A model servo needs its underside closed. Heights are from that underside; x runs from the case's middle toward the output.

- Fits a housing 35.2 × 14.7 mm outside with 1 mm walls, whose lower edge is at 1.6 mm.
- Four 1.6 mm screws at x ±15.9, y ±5.65 clamp it. Their heads, 2.8 mm across and 0.7 mm high, bear at 0.8 mm and may not stand below the underside.
- A 12 mm motor at x −9.1 ends at 1.1 mm and must not be clamped.
- A foam pad 8 × 6 × 2 mm, stuck on at x 7, must press a circuit board whose underside is at 2.4 mm.
- A rubber lead bush in the rear wall is squeezed by the cover.
- Damp, dusty air outside. 50,000 a year.

The cover is a thin lid in moulded PA6-GF30. Its floor is 1 mm thick, which leaves 1.4 mm for the 2 mm pad. The pad is squeezed by 30% and holds the board without a screw.

Over the motor the floor is pocketed to 0.9 mm, so the can keeps 0.2 mm of room. Corner notches sink the screw heads 0.1 mm inside the underside and leave 0.8 mm of plastic above them to clamp.

Lips 0.6 mm high along part of both sides locate the cover crosswise in the housing with 0.05 mm of play, and step the seam there against dust. They run from 3.5 mm behind the motor's axis to x 13, which leaves the rear edge flat for the bush to bear on. The outer lower edge is rounded to 0.7 mm.

The part in build123d (millimetres):

```python
"""Bottom cover."""

from math import radians, tan
from build123d import *

CASE_L = 35.5
CASE_W = 15
CORNER_R = 1
WALL = 1
DRAFT = 0.6
COVER_Z = 1.6  # seam of bottom cover and middle case
COVER_EDGE_R = 0.7
SEAM_Z = 16.2  # seam of middle case and top case
LIP_T, LIP_H, LIP_PLAY, LIP_DRAFT = 0.7, 0.6, 0.05, 3  # locating lips in both seams
SCREW_X, SCREW_Y = 15.9, 5.65  # case screws
POST_R = 1.7  # corner posts round them
LEAD_IN = 0.3
MESH_4 = (0.55, 12, 21, 9.3, 0.25, 8.06, 12.56)  # third gear to output gear
MESH_1 = (0.2, 8, 60, 6.8, 0.75, 2.19, 12.18)  # motor to first gear
OUTPUT_X = 7
MIDDLE_X = OUTPUT_X - MESH_4[3]  # pin of the first and third gear
MOTOR_X = MIDDLE_X - MESH_1[3]
DECK_Z = 13.1
CASE_SCREW = (1.6, 0.5, 22, 2.8, 0.7)
SCREW_CLEAR, SCREW_SEAT_Z = 1.75, 0.8
MOTOR_D = 12
MOTOR_L = 12
MOTOR_Z, MOTOR_FLOAT = DECK_Z - MOTOR_L, 0.2  # it stands beside the board, shut in between deck and cover
SLOPE = tan(radians(DRAFT))
FOOT_INSET = (SEAM_Z - COVER_Z) * SLOPE  # the middle case narrows by this toward the cover
SCREW_PLACES = [(sx * SCREW_X, sy * SCREW_Y) for sx in (-1, 1) for sy in (-1, 1)]
FROM_BASE = (Align.CENTER, Align.CENTER, Align.MIN)


def level(z):
    return Plane.XY.offset(z)


def case_outline(z, inset=0.0):
    with BuildSketch(level(z)) as outline:
        RectangleRounded(CASE_L - 2 * inset, CASE_W - 2 * inset, CORNER_R)
    return outline.sketch


def inside_walls(bottom, top, inset, post_r, draft=DRAFT):
    """What lies inside the case walls and round the four screw posts; it narrows upward."""
    top_r = post_r + (top - bottom) * tan(radians(draft))
    with BuildPart(mode=Mode.PRIVATE) as room:
        with BuildSketch(level(bottom)):
            Rectangle(CASE_L - 2 * inset, CASE_W - 2 * inset)
        extrude(amount=top - bottom, taper=draft)
        with BuildSketch(level(top)):
            with GridLocations(2 * (SCREW_X + 2), 2 * (SCREW_Y + 2), 2, 2):
                RectangleRounded(4 + 2 * top_r, 4 + 2 * top_r, top_r)
        extrude(amount=bottom - top, taper=draft, mode=Mode.SUBTRACT)
    return room.part


inset, head_r = FOOT_INSET + WALL, CASE_SCREW[3] / 2 + 0.15
with BuildPart() as cover:
    extrude(case_outline(COVER_Z, FOOT_INSET), amount=-COVER_Z, taper=DRAFT)
    fillet(cover.edges().group_by(Axis.Z)[0], COVER_EDGE_R)
    # Lips along the sides, and the floor between them
    add(inside_walls(COVER_Z, COVER_Z + LIP_H, inset + LIP_PLAY, POST_R + LIP_PLAY, LIP_DRAFT))
    add(inside_walls(WALL, COVER_Z + 1, inset + LIP_T, POST_R + LIP_T, 0), mode=Mode.SUBTRACT)
    for start, side in ((MOTOR_X + 3.5, Align.MAX), (SCREW_X - POST_R - LIP_T - 0.5, Align.MIN)):
        with Locations((start, 0, COVER_Z)):
            Box(CASE_L, CASE_W, 2, align=(side, Align.CENTER, Align.MIN), mode=Mode.SUBTRACT)
    # Pocket for the motor's end
    with Locations((MOTOR_X, 0, MOTOR_Z - MOTOR_FLOAT)):
        Cylinder(MOTOR_D / 2 + LEAD_IN, COVER_Z, align=FROM_BASE, mode=Mode.SUBTRACT)
    # Corner notches for the screw heads
    with BuildSketch():
        with Locations(*SCREW_PLACES):
            Circle(head_r)
        with GridLocations(2 * (SCREW_X + 1), 2 * (SCREW_Y + 1), 2, 2):
            Rectangle(3.6, 3.6)
    extrude(amount=SCREW_SEAT_Z, mode=Mode.SUBTRACT)
    with Locations(*SCREW_PLACES):
        Cylinder(SCREW_CLEAR / 2, COVER_Z, align=FROM_BASE, mode=Mode.SUBTRACT)

result = cover.part
```
